This part closes the left flank of a low skid that carries two ink drums behind a cabinet. Lengths run rearward from the cabinet's front, heights from the floor.

- The cabinet's own side ends at 410; the skid ends at 1,514.
- The frame's outer face is flat. It takes M6 screws at (503, 89), (532, 140) and (1,437, 89).
- The skid rail's top is at 214 and reaches 40 mm inward from that face.
- The skid's top sheet, upper face at 216, begins 20.5 mm inward.
- The drum decks' side edges stand 10 mm inward, from 628 rearward, also at 216. Up to 1,000 N comes down there.
- Leave at least 60 mm free above the floor for a mop.
- Just behind the cabinet, between 410 and 540, cover the column's legs to at least 300 high.

Expect boots, lifter wheels and ink. 40 a year.

One piece of 2 mm DC01 does the whole flank, laser-cut, folded once and powder-coated. It runs from 70 to 216 mm high, and from 410.5 to 1,514 mm, which leaves 0.5 mm to the cabinet's side.

The top edge folds inward by 22 mm. That flange lies on the skid rail and stops 0.5 mm short of the top sheet. The deck's edge stands on it directly above the tube, so the drum's load only squeezes the sheet and never bends it.

Behind the cabinet the same blank rises into a gusset, 518 mm high at the cabinet and 316 mm at 546, to cover the legs. The flange starts at 548, just past it, so the bend and the gusset don't meet.

The gusset stands 304 mm above the rail, and held there alone it would be too weak for boots and knees. A push of 100 N at 450 mm high would give 100 × 236 / (135.5 × 2² / 6) = 261 MPa at the rail, and DC01 yields at about 200. So a steel angle on the frame backs it, and a fourth screw at (424, 440) holds it there. At 450 mm high the gusset's edge reaches only 18 mm past the angle: 100 N on it, spread over 36 mm, gives 100 × 18 / (36 × 2² / 6) = 75 MPa. The tip stands 48 mm above the angle, and 100 N at 500 mm high gives 100 × 30 / (32 × 2² / 6) = 141 MPa.

The angle is asked of the frame's designer: 30 × 30 × 3 mm, welded to the back of the rear upright, which ends at 408, and flush with the frame's outer face. It runs from 220 mm high, clear of the weld on top of the rail, to 470, and has an M6 rivet nut at (424, 440).

Four 6.6 mm holes take the M6 screws. With the drums off, the panel slides out sideways if a lifter dents it.

CAD program (build123d, mm):

```python
"""Left skid side."""

from math import acos, sin, tan
from build123d import *

HALF, DEPTH, SKID_END = 410, 410, 1514
SKIN, BEND = 2, 3
HEM_Z = 70
SKID_TOP = 216
GUSSET_Y, GUSSET_Z = 546, (316, 518)
SKID_SCREWS = [(503, 89), (532, 140), (1437, 89)]
GUSSET_SCREW = (424, 440)  # into the angle on the frame's rear upright, which backs the gusset
TUBE = 40
RAIL_X = HALF - SKIN - TUBE / 2
CLEARANCE = {3: 3.4, 4: 4.5, 5: 5.5, 6: 6.6, 8: 9, 10: 11}
DRILL_POINT = 0.3
X, Y, Z = Vector(1, 0, 0), Vector(0, 1, 0), Vector(0, 0, 1)
CUT = Mode.SUBTRACT
UPRIGHT = (Align.CENTER, Align.CENTER, Align.MIN)


def facing(point, way):
    """A place at point whose z runs along way."""
    return Location(Plane(point, z_dir=way))


def outline(plane, corners):
    """A sketch through corners (u, v) or (u, v, radius)."""
    runs = []
    for before, corner, after in zip([corners[-1], *corners], corners, [*corners[1:], corners[0]]):
        here, r = Vector(*corner[:2]), corner[2] if len(corner) > 2 else 0
        back, on = (Vector(*before[:2]) - here).normalized(), (Vector(*after[:2]) - here).normalized()
        half = acos(back.dot(on)) / 2
        runs.append((here + back * r / tan(half), here + (back + on).normalized() * (r / sin(half) - r), here + on * r / tan(half)) if r else (here,))
    with BuildSketch(plane) as sketch:
        with BuildLine():
            for run, following in zip(runs, [*runs[1:], runs[0]]):
                if len(run) == 3:
                    ThreePointArc(*run)
                if (following[0] - run[-1]).length > 1e-6:
                    Line(run[-1], following[0])
        make_face()
    return sketch.sketch


def folded(path, t=SKIN, r=BEND):
    """The section of a bent sheet that lies t thick to the left of path; a corner's own radius is that of the path."""
    ways = [(Vector(*b[:2]) - Vector(*a[:2])).normalized() for a, b in zip(path, path[1:])]
    face, back = [], []
    for point, a, b in zip(path, [ways[0], *ways], [*ways, ways[-1]]):
        left = Z.cross(a + b) * t / (1 + a.dot(b))
        turn = a.cross(b).Z
        radius = 0 if abs(turn) < 1e-9 else point[2] if len(point) > 2 else r + t * (turn > 0)
        face.append((*point[:2], radius))
        back.append((point[0] + left.X, point[1] + left.Y, radius and radius + (-t if turn > 0 else t)))
    return face + back[::-1]


def prism(axis, corners, start, end, mode=Mode.ADD):
    """Extrudes an outline along "x" (corners in y, z), "y" (x, z) or "z" (x, y)."""
    plane, way = {"x": (Plane.YZ.offset(start), X), "y": (Plane.XZ.offset(-start), Y), "z": (Plane.XY.offset(start), Z)}[axis]
    extrude(outline(plane, corners), end - start, dir=way, mode=mode)


def rod(d, spots, way, length, mode=Mode.ADD):
    with Locations(*[facing(p, way) for p in spots]):
        Cylinder(d / 2, length, align=UPRIGHT, mode=mode)


def cone(d0, d1, spots, way, length, mode=Mode.ADD):
    with Locations(*[facing(p, way) for p in spots]):
        Cone(d0 / 2, d1 / 2, length, align=UPRIGHT, mode=mode)


def moved(spots, way, by):
    return [Vector(p) + way * by for p in spots]


def drill(d, spots, way, depth, blind=False):
    rod(d, spots, way, depth, CUT)
    if blind:
        cone(d, 0, moved(spots, way, depth), way, DRILL_POINT * d, CUT)


def at_x(x, spots):
    return [(x, y, z) for y, z in spots]


with BuildPart() as side:
    prism("x", [(DEPTH + 0.5, HEM_Z), (SKID_END, HEM_Z), (SKID_END, SKID_TOP - 12), (GUSSET_Y, SKID_TOP - 12), (GUSSET_Y, GUSSET_Z[0]), (DEPTH + 0.5, GUSSET_Z[1])], -HALF, -HALF + SKIN)
    prism("y", folded([(-RAIL_X, SKID_TOP), (-HALF, SKID_TOP), (-HALF, SKID_TOP - 12)]), GUSSET_Y + SKIN, SKID_END)
    drill(CLEARANCE[6], at_x(-HALF, [*SKID_SCREWS, GUSSET_SCREW]), X, SKIN)

result = side.part
```
